An air valve is screwed onto a flat aluminium base. One seal between them must part five air galleries from each other and from an electrical plug.

Datum: the valve's centre line at the middle gallery, x along the row, y across.

- The valve's underside has a groove 1.5 mm wide and 1.2 mm deep. The base closes it flat, metal to metal.
- Groove centre lines are slots with round ends. Five are 7 mm wide and 16.5 mm long, at x -14, -7, 0, 7 and 14; the outer two are centred at y -0.75, the others at y 0.75.
- A sixth, round the plug, is 9 mm wide and 18.6 mm long, centred at (-22, 0). Neighbouring slots share a side.
- Pressure across any side: 1.0 MPa, proof 1.5 MPa. Dry air, -5 to 60 °C.
- It must stay in the valve when this is lifted off or turned over.
- Needed: 50,000 a year.

The shared sides make six rings into one lattice, so I make it in one piece. NBR suits dry air at these temperatures.

The groove is 1.2 mm deep, and a height of 1.5 mm gives 20% squeeze. Rubber keeps its volume, so the web must be narrower than the groove: 1.0 × 1.5 mm of rubber fills 83% of 1.5 × 1.2 mm, and the faces still close metal to metal.

A web taller than it is wide is hard to cut cleanly from sheet. It is compression moulded instead, with the parting line at half height, away from both sealing faces.

A 1 mm web lies loose in a 1.5 mm groove and would drop out. Six round nubs, 1.7 mm across, sit on the straight cross sides at y 0. Each is pinched by 0.1 mm at either side and holds the lattice in the valve. At a nub the rubber, 1.7 × 1.5 mm, overfills the groove. Each nub adds 1.0 mm³ to the web, and the 0.3 mm² left free beside the web takes that up within 2 mm either way, so the faces still close.

CAD program (CadQuery, mm):

```python
"""Base gasket."""

import cadquery as cq

GASKET_T = 1.5
PLUG_PITCH = 9.6
PITCH = 7
GALLERY_W = 4
GALLERY_L = 12
GALLERIES = [k * PITCH for k in range(-2, 3)]  # EA, A, P, B, EB
BYPASSES = [-1.5, 1.5, 1.5, 1.5, -1.5]  # how far each gallery runs on beyond GALLERY_L, toward +y or -y
SLEEVE_RINGS = [(k + 0.5) * PITCH for k in range(-3, 3)]
WEB_W = 1
NUB_D = 1.7
PLUG_RING_W = 9
GASKET_RINGS = [((SLEEVE_RINGS[0] - PLUG_RING_W / 2, 0), PLUG_PITCH, PLUG_RING_W),  # middle, straight length, width
                *[((x, bypass / 2), GALLERY_L + abs(bypass) - GALLERY_W, PITCH) for x, bypass in zip(GALLERIES, BYPASSES)]]


def ring_slot(at, length, width):
    return cq.Workplane("XY").center(*at).slot2D(length + width, width, 90).extrude(GASKET_T)


def gasket_web(width):
    """A ring round each gallery and one round the plug; neighbours share a side."""
    web = cq.Workplane("XY")
    for at, length, across in GASKET_RINGS:
        web = web.union(ring_slot(at, length, across + width))
    for at, length, across in GASKET_RINGS:
        web = web.cut(ring_slot(at, length, across - width))
    return web


nubs = (  # nubs that keep it in its grooves
    cq.Workplane("XY")
    .pushPoints([(x, 0) for x in SLEEVE_RINGS])
    .circle(NUB_D / 2)
    .extrude(GASKET_T)
)

result = gasket_web(WEB_W).union(nubs)
```
